Dusty air passes from a robot vacuum's fixed suction mouth into its removable bin. The joint between them must seal each time the bin is pushed in.

- Port in both faces: 44 × 15 mm, corners of radius 2.
- The faces are flat and parallel, 2.5 mm apart with the bin latched. The bin arrives square to them.
- Flat land round the port: 3.6 mm above it; 2.7 mm at one end, where the mouth's face then rounds off with radius 3; 5 mm or more elsewhere.
- Suction while cleaning: up to 3,000 Pa.
- The seal stays on the suction mouth when the bin is out.
- It must close with little force, as a light plastic latch holds the bin.
- It must not narrow the port, where hair would catch.
- One per robot, 100,000 a year.

A light latch and a joint that closes squarely suit soft foam: it seals by being squeezed and follows small errors in both faces. A flat frame needs no mould, so it is die cut from sheet.

The sheet is 3.5 mm thick. In a gap of 2.5 mm it is squeezed by 1 mm, nearly a third, which leaves some reserve if the bin sits slightly back.

The opening is 45 × 16 mm, so its edge stands 0.5 mm back from the port all round. An opening of the port's own 44 × 15 mm would leave no room for error: cutting, gluing and the swelling of the squeezed foam can together bring an edge some 0.5 mm into the airflow, where hair would catch. The frame is 3 mm wide, and its outer edge lies 3.5 mm from the port all round, just within the 3.6 mm of land above the port. At the narrow end it overlaps the rounding by 0.8 mm, where the face has dropped by only 0.1 mm. The frame is 51 × 22 mm outside, with only about 380 mm² of foam for the latch to compress. Its back is glued to the suction mouth.

The model, in CadQuery:

```python
"""Inlet gasket."""

import cadquery as cq

INLET = (-8, 36, 21, 36)

thick = 3.5


def port(size, spare=0):
    x0, x1, z0, z1 = size
    return (
        cq.Workplane("XY")
        .center((x0 + x1) / 2, (z0 + z1) / 2)
        .rect(x1 - x0 + 2 * spare, z1 - z0 + 2 * spare)
        .extrude(thick)
        .edges("|Z")
        .fillet(2 + spare)
    )


outer = port(INLET, 3.5)
inner = port(INLET, 0.5)  # keeps the foam's edge out of the airflow

result = outer.cut(inner)
```
